This link joins shoulder and elbow on a hand-posed toy robot. Sizes in mm, from the shoulder pin's axis, arm hanging.

- Shoulder: a fork with 8.1 between its cheeks, which reach 8 from a 2.5 pin running front to back. A bridge closes the fork toward the chest, over 40° above and below level, from radius 6.2 outward. The arm lifts from -1 to 96°, and must stop itself there.
- A 6 × 1.5 O-ring brakes the lift at the rear cheek, squeezed to 1.15.
- Elbow: 40 along the arm, which leans in 5.5°. Its axis is level, side to side. The forearm offers a spigot of 6.0, slightly tapered, between faces 12.97 apart; another such ring takes 1.15 of that. Range -8 to 92°: at 0 the forearm points forward, and at 92 the arm is straight and the forearm's stop lies 6.4 behind the elbow's axis.
- Worst load: 30 N sideways at the wrist, 100 from the shoulder, arm straight.
- 60,000 a year.

A push of 30 N at the wrist bends the arm most where it leaves the fork. The fork allows a tongue 7.4 thick, and I make it 11 wide at its root. A small coring hole runs from side to side through the middle of its thickness. A sideways push bends the tongue across its 11, so the hole takes 2.6 of the 7.4 over that whole depth, and leaves (7.4 - 2.6) × 11² / 6 = 97 mm³. With a lever of 93 that gives 30 × 93 / 97 = 29 MPa, averaged over the skin beside the hole. But the hole's mouths lie in that most stressed skin, and a hole of 2.6 in a strip of 7.4 raises the stress at its edge about 2.3 times, to 67 MPa. ABS yields at about 45, so the arm as drawn misses its load: it gives at the mouths, and repeated pushes would crack it there. The hole must go. The full root has 7.4 × 11² / 6 = 149 mm³ and sees 30 × 93 / 149 = 19 MPa, which ABS bears. If the thicker root sinks a little, that hides between the cheeks, clear of the raised faces.

Round the pin, raised faces bring the tongue to 7.8, so that it runs close between the cheeks. The rear one has a groove 0.9 deep for the O-ring. The ends of the tongue's rim meet the fork's bridge, and so stop the lift both ways.

The elbow is a barrel 13 across and 11.8 wide, set at 5.5° to the shaft so that its axis comes out level. Its bore tapers with the spigot. A flat pad behind the neck stops the straightened elbow.

The shaft between them is ribbed like a hose, 12.6 to 14 across. Pockets from behind core it, so that thick plastic doesn't sink.

CAD program (CadQuery, mm):

```python
"""Left upper arm."""

import math
import cadquery as cq

WALL = 1.7
DRAFT, RIB_DRAFT = 1.0, 0.6
PLAY = 0.2
PIN_EYE = 2.7
RING_GAP = 1.15
THRUST_LAND = 0.2
RING_GROOVE = 1.85
RING_STRETCH = 0.3
RING_FREE = 0.25
MEDIUM_RING = 6
UPPER_ARM_L, UPPER_ARM_SLANT = 40, 5.5  # the arm leans in from shoulder to elbow
LIFT_RANGE = (-1, 96)
LINK_R = 8
TONGUE_T = 7.4
TONGUE_HUB = 5.9
TONGUE_ROOT = 11
BRIDGE_ANGLE = 40
ROOT_BORE, TONGUE_POCKET = (7, 2.6), (45, 3, 5, 2.6)  # from the shoulder, and across; half angle, radii and depth of the pocket that cores its rim
ARM_RIB_D, ARM_RIBS = (12.6, 14), 4
ELBOW_EYE = (6.5, 11.8)
ELBOW_SPIGOT_D = 6
ARM_POCKET = (6.2, 3.2)  # width, and depth past the middle
ELBOW_NOTCH = (-6.8, 6.4)  # the edges of the forearm's notch lie so far in front of the elbow's axis (-) and behind it at the ends of the range
LOBE_R = 9.6


def polar(r, angle):
    return r * math.cos(math.radians(angle)), r * math.sin(math.radians(angle))


def slanted(shape):
    return shape.rotate((0, 0, 0), (0, 1, 0), -UPPER_ARM_SLANT)


def at_elbow(shape):
    return slanted(shape).translate((0, 0, -UPPER_ARM_L))


def ring_groove(face, bore):
    """The groove for a friction ring, in a face that looks along the y axis."""
    r, deep = (bore + RING_STRETCH) / 2, RING_GAP - RING_FREE
    return (
        cq.Workplane("XY")
        .polyline([(r, face - deep), (r + RING_GROOVE, face - deep), (r + RING_GROOVE + 0.02, face + 0.5), (r - 0.02, face + 0.5)])
        .close()
        .revolve(360, (0, 0), (0, 1))
    )


def ribbed(start, end, count, diameters):
    """A hose-like shaft down the z axis, from one depth to another."""
    r0, r1 = (d / 2 for d in diameters)
    pitch = (end - start) / count
    profile = cq.Workplane("XZ").moveTo(r0, -start)
    for k in range(count):
        profile = profile.threePointArc((r1, -start - (k + 0.5) * pitch), (r0, -start - (k + 1) * pitch))
    return profile.lineTo(0, -end - 0.3).lineTo(0, -start + 0.3).close().revolve(360, (0, 0), (0, 1))


def eye(r, wide):
    """A barrel on the hinge's axis, with chamfered ends."""
    return cq.Workplane("YZ").cylinder(wide, r).edges("%CIRCLE").chamfer(0.6)


def tongue():
    """The ends of its rim are the lift's stops."""
    low, high = 180 + BRIDGE_ANGLE - LIFT_RANGE[0] + UPPER_ARM_SLANT, 540 - BRIDGE_ANGLE - LIFT_RANGE[1] + UPPER_ARM_SLANT
    root, rim = LINK_R + 0.6, LINK_R - 0.1
    hub = cq.Workplane("XZ").circle(TONGUE_HUB).extrude(TONGUE_T / 2, taper=RIB_DRAFT)
    sector = (
        cq.Workplane("XZ")
        .lineTo(*polar(rim, low))
        .threePointArc(polar(rim, (low + high) / 2), polar(rim, high))
        .close()
        .extrude(TONGUE_T / 2, taper=RIB_DRAFT)
    )
    neck = (
        cq.Workplane("XZ")
        .polyline([(-TONGUE_ROOT / 2 + 0.6, -5.5), (TONGUE_ROOT / 2, -4), (TONGUE_ROOT / 2, -root - 1), (-TONGUE_ROOT / 2, -root - 1), (-TONGUE_ROOT / 2, -6.2)])
        .close()
        .extrude(TONGUE_T / 2, taper=RIB_DRAFT)
    )
    return hub.union(sector).union(neck).mirror("XZ", union=True)


def tongue_pocket(face):
    spread, r0, r1, deep = TONGUE_POCKET
    return (
        cq.Workplane("XZ", origin=(0, deep - face, 0))
        .moveTo(*polar(r0, -spread))
        .lineTo(*polar(r1, -spread))
        .threePointArc((r1, 0), polar(r1, spread))
        .lineTo(*polar(r0, spread))
        .threePointArc((r0, 0), polar(r0, -spread))
        .close()
        .extrude(deep + 1)
    )


def pockets(start, end, count, wide, floor):
    """A row of pockets, with ribs between them, that core a shaft from behind."""
    pitch = (end - start) / count
    return [
        cq.Workplane("ZX", origin=(0, -floor, -start - (k + 0.5) * pitch))
        .sketch()
        .rect(pitch - WALL, wide)
        .vertices()
        .fillet(1)
        .finalize()
        .extrude(floor + 15, taper=-DRAFT)
        for k in range(count)
    ]


def elbow_bore():
    """Tapered like the forearm's spigot, on which it runs."""
    end, r = ELBOW_EYE[1] / 2 + 0.1, (ELBOW_SPIGOT_D + PLAY) / 2
    tip = r - 2 * end * math.tan(math.radians(RIB_DRAFT))
    return cq.Workplane(obj=cq.Solid.makeCone(r, tip, 2 * end, cq.Vector(end, 0, 0), cq.Vector(-1, 0, 0)))


def root_bore():
    """Cores the tongue's root in the middle of its thickness. It runs parallel to the elbow's axis."""
    below, d = ROOT_BORE
    start = -TONGUE_ROOT / 2 - 1.5
    length = 40 - start
    mouth = d / 2 + length * math.tan(math.radians(RIB_DRAFT))
    return cq.Workplane(obj=cq.Solid.makeCone(d / 2, mouth, length, cq.Vector(start, 0, -below), cq.Vector(1, 0, 0)))


def make_left_upper_arm():
    """The origin is the shoulder; the shaft runs down z, 5.5° off the way it hangs, with the chest toward -x and the rear toward +y."""
    r, wide = ELBOW_EYE
    root = LINK_R + 0.6
    face = TONGUE_T / 2 + THRUST_LAND
    arm = (
        tongue()
        .union(cq.Workplane("XZ").circle(TONGUE_HUB - 0.1).extrude(face, both=True))
        .cut(ring_groove(face, MEDIUM_RING))
        .cut(tongue_pocket(face))
    )
    neck = cq.Workplane("XY", origin=(0, 0, -UPPER_ARM_L + 1.5)).circle((wide - 1.2) / 2).extrude(r - 0.5)
    arm = (
        arm.union(ribbed(root + 0.3, UPPER_ARM_L - r - 0.5, ARM_RIBS, ARM_RIB_D))
        .union(neck)
        .union(at_elbow(eye(r, wide)))
    )
    # a flat pad behind the neck meets the forearm and stops the straightened elbow
    low, high = r / 2, LOBE_R - 1
    pad = (
        cq.Workplane("ZX", origin=(0, 0, (low + high) / 2))
        .rect(high - low, wide - 1.2)
        .extrude(ELBOW_NOTCH[1] - 0.03, taper=DRAFT)
    )
    arm = arm.union(at_elbow(pad))
    stop = UPPER_ARM_L - r - 1
    for pocket in pockets(root + 0.8, stop, 3, *ARM_POCKET) + pockets(stop, UPPER_ARM_L - r / 2, 1, *ARM_POCKET):
        arm = arm.cut(pocket)
    return (
        arm.cut(cq.Workplane("XZ").circle(PIN_EYE / 2).extrude(5, both=True))
        .cut(at_elbow(elbow_bore()))
        .cut(slanted(root_bore()))
    )


result = make_left_upper_arm()
```
